Keep the battery of a small stunt quadcopter from jumping in its cradle. The pack weighs 6.4 g and should stay down in jolts of 100 g, but don't press the circuit board above it with more than 10 N. Between the film on the pack and the board's underside there are 3.95 mm.

Take the board's centre as datum, y toward the rear. Solder pins come down through the board from y = 6.4 mm rearward, and a metal socket fills the front from y = -11.1 mm. The pad must stay clear of both. It is fitted from above before the board goes on, and mustn't slip when the board comes down. One per aircraft, 100,000 aircraft a year.

The jolt asks for 0.0064 kg x 981 m/s² = 6.3 N. Microcellular polyurethane foam of the chosen grade gives about 40 kPa at a fifth of squeeze. A pad 5 mm thick in the 3.95 mm gap is squeezed by 1.05 mm, just that fifth. At 20 x 11 mm it presses with 220 mm² x 0.04 N/mm² = 8.8 N when new, below the board's limit, and still with 7 N after the fifth that such foam may lose, enough for the pack.

A pad of closed-cell EVA foam, 16 x 11 mm and just as stiff, would also do when new, with 7 N. But EVA held squeezed loses about a third of its pressure over weeks, which leaves 4.7 N, 1.6 N short of the jolt. It takes both the better foam and the larger pad: EVA at 20 mm would fall to 5.9 N, and polyurethane at 16 mm to 5.6 N.

The 11 mm side lies along y, so the pad ends at 5.5 mm and stays 0.9 mm from the nearest pin and 5.6 mm from the socket. An adhesive face holds it on the film while the board comes down. It is a plain rectangle with 1 mm corners, cut from sheet on a steel-rule die.

The model, in CadQuery:

```python
"""Cell pad."""

import cadquery as cq

CELL_PAD, PAD_CORNER_R = (20, 11, 5), 1  # polyurethane foam; squeezed by 1.05 between the film on the pack and the board, it presses with about 8.8 N when new and 7 N later


def die_cut(length, width, thickness):
    return (
        cq.Workplane("XY")
        .rect(length, width)
        .extrude(thickness)
        .edges("|Z")
        .fillet(PAD_CORNER_R)
    )


result = die_cut(*CELL_PAD)
```
